Design the mains winding of a single-phase transformer that feeds a furnace's heaters: 230 V, 50 Hz and 44 A, with a 16-turn secondary that must give 66 V. It sits on an insulating former 94.2 x 180 mm outside, with 5 mm corner radii and 135 mm high, round an iron limb of 90 x 170 mm; the core's window is 135 mm high, and 21.9 mm beside the former is left once a 2 mm barrier and the 19 mm secondary have their room. Fans blow cabinet air past the coil, a thermal switch opens at 130 °C, and 20 are needed a year.

The secondary sets the turns: 16 × 230 / 66 gives 56. On this limb they work the iron at 230 / (4.44 × 50 × 56 × 0.0153) = 1.2 T, which leaves a margin before it saturates.

I wind copper straight onto the former, 19 mm thick and 125 mm high. That is 19 × 125 / 56 = 42 mm² of room for each turn, or about 1 A/mm² at 44 A before wire insulation and gaps are taken off. The copper can therefore run at a modest current density, which suits a coil whose inner layers are covered by another winding.

The winding stops 5 mm short of the former at both ends. This keeps it off the core's back and yoke, and lengthens the surface path round the barrier to the secondary. Outside it measures 132.2 x 218 mm with 24 mm corner radii. Varnish impregnation locks the turns against hum and helps heat out.

CAD program (CadQuery, mm):

```python
"""Side primary."""

import cadquery as cq

SIDE_TX = (90, 170, 140)
FORMER_T = 2
BARRIER_T = 2
FORMER_PLAY, FORMER_R, COIL_MARGIN, COIL_CLEAR = 0.2, 3, 5, 1
COIL_LAYERS = ("former", "primary", "barrier", "secondary")


def coil_layer(tongue, layer):
    """From and to, out from the former's bore."""
    build, k = tongue // 4 - FORMER_T - COIL_CLEAR, COIL_LAYERS.index(layer)
    builds = (FORMER_T, build, BARRIER_T, build)
    return sum(builds[:k]), sum(builds[:k + 1])


def coil(tongue, stack, _, layer):
    inner, outer = coil_layer(tongue, layer)
    length = 2 * (0.75 * tongue - (COIL_MARGIN if layer in ("primary", "secondary") else 0))

    def block(out):
        return (
            cq.Workplane("XY")
            .box(tongue + FORMER_PLAY + 2 * out, stack + 2 * (FORMER_R + out), length)
            .edges("|Z")
            .fillet(FORMER_R + out)
        )

    return block(outer).cut(block(inner))


result = coil(*SIDE_TX, "primary")
```
